Lying on top of a quadcopter's four arm roots, the main plate closes the arm clamp and carries the video transmitter towards the tail. From the centre of the controller stack, y pointing to the tail, its M3 screws stand at (±15.25, ±15.25) mm for the stack, and at (±16.4, 28.0) and (±15.5, 73) for standoffs above it. Four M3 arm screws come up from below at (±25.9, −18.9) and (±21.4, 20.1); each pulls 580 N and must tighten without a spanner on top. The transmitter is 29 mm square, centred at y = 48, with M2 threads on a 20 mm square in its underside. Rear arms load the clamp with 1.4 N m each. Low mass matters, carbon-fibre sheet is not available, and the yearly need is 4,000.

Screws that tighten from below alone need fixed threads in this plate. Broaching nuts provide them: a 4.7 mm knurl pressed into a 4.2 mm hole stops the nut turning, and its head on the upper face takes the 580 N pull.

The plate is 2 mm phenolic laminate, drilled and routed. That is lighter than glass-epoxy, and thick enough for the nut's 1.5 mm shank.

At the roots it spreads to about 65 mm, so the arm screws' centres stay at least 6 mm from the edge. Behind them it narrows to about 30 mm, just enough to back the transmitter, whose four holes are 2.2 mm. It widens again for the tail standoffs, whose holes' centres stay 3.8 mm from the edge, which leaves 2.2 mm of laminate beside each hole. That is short, and the first place to look after a crash. A 13 × 8 mm window is cut between the rear roots.

CAD program (CadQuery, mm):

```python
"""Main plate."""

import cadquery as cq

PLATE = 2
M2_HOLE = 2.2
M3_HOLE = 3.2
PRESS_NUT_HOLE = 4.2
STACK = 30.5  # flight stack standard: M3 on a 30.5 square
FRONT_ANGLE = -19
REAR_ANGLE = 43
FRONT_ARM = cq.Location((STACK / 2, -STACK / 2, 0), (0, 0, 1), FRONT_ANGLE)
REAR_ARM = cq.Location((STACK / 2, STACK / 2, 0), (0, 0, 1), REAR_ANGLE)
FRONT_BOLT, REAR_BOLT, REAR_POST = (11.3, 0), (7.8, -0.7), (9.5, 8.5)  # the arm screws stand 2 d from the edges of arm and plates
TAIL_POST = (15.5, 73)
MAIN = [(7, -19.5, 12), (24, -27.5, 7), (32.5, -24, 5), (32, -16, 6), (22.5, -2, 14), (30, 15, 7), (27.5, 23.5, 7), (15.5, 38, 8),
        (15, 62, 14), (19.3, 70.5, 4), (19.3, 76.8, 3), (12, 76.8, 4), (6, 73, 6)]
MAIN_WINDOW = [(6.5, 23, 2), (6.5, 31, 2)]
VTX_Y = 48
VTX_HOLES = 20


def outline(corners):
    """A flat plate through corners (x, y, radius)."""
    body = cq.Workplane("XY").polyline([c[:2] for c in corners]).close().extrude(PLATE)
    for x, y, r in corners:
        body = body.edges(cq.selectors.NearestToPointSelector((x, y, PLATE / 2))).fillet(r)
    return body


def flipped(corners):
    return [(-c[0], *c[1:]) for c in corners]


def about_y(half):
    """Corners or holes of both sides, from those at +x."""
    return half + flipped([c for c in half[::-1] if c[0]])


def on_arm(arm, point):
    return (arm * cq.Location((*point, 0))).toTuple()[0][:2]


STACK_HOLES = about_y([(STACK / 2, -STACK / 2), (STACK / 2, STACK / 2)])
BOLT_HOLES = about_y([on_arm(FRONT_ARM, FRONT_BOLT), on_arm(REAR_ARM, REAR_BOLT)])
TAIL_POSTS = about_y([TAIL_POST])
ARM_POSTS = about_y([on_arm(REAR_ARM, REAR_POST)])
VTX_SCREWS = about_y([(VTX_HOLES / 2, VTX_Y - VTX_HOLES / 2), (VTX_HOLES / 2, VTX_Y + VTX_HOLES / 2)])

plate = outline(about_y(MAIN)).cut(outline(about_y(MAIN_WINDOW)))
for places, d in ((STACK_HOLES + ARM_POSTS + TAIL_POSTS, M3_HOLE), (BOLT_HOLES, PRESS_NUT_HOLE), (VTX_SCREWS, M2_HOLE)):
    plate = plate.cut(cq.Workplane("XY").pushPoints(places).circle(d / 2).extrude(PLATE))

result = plate
```
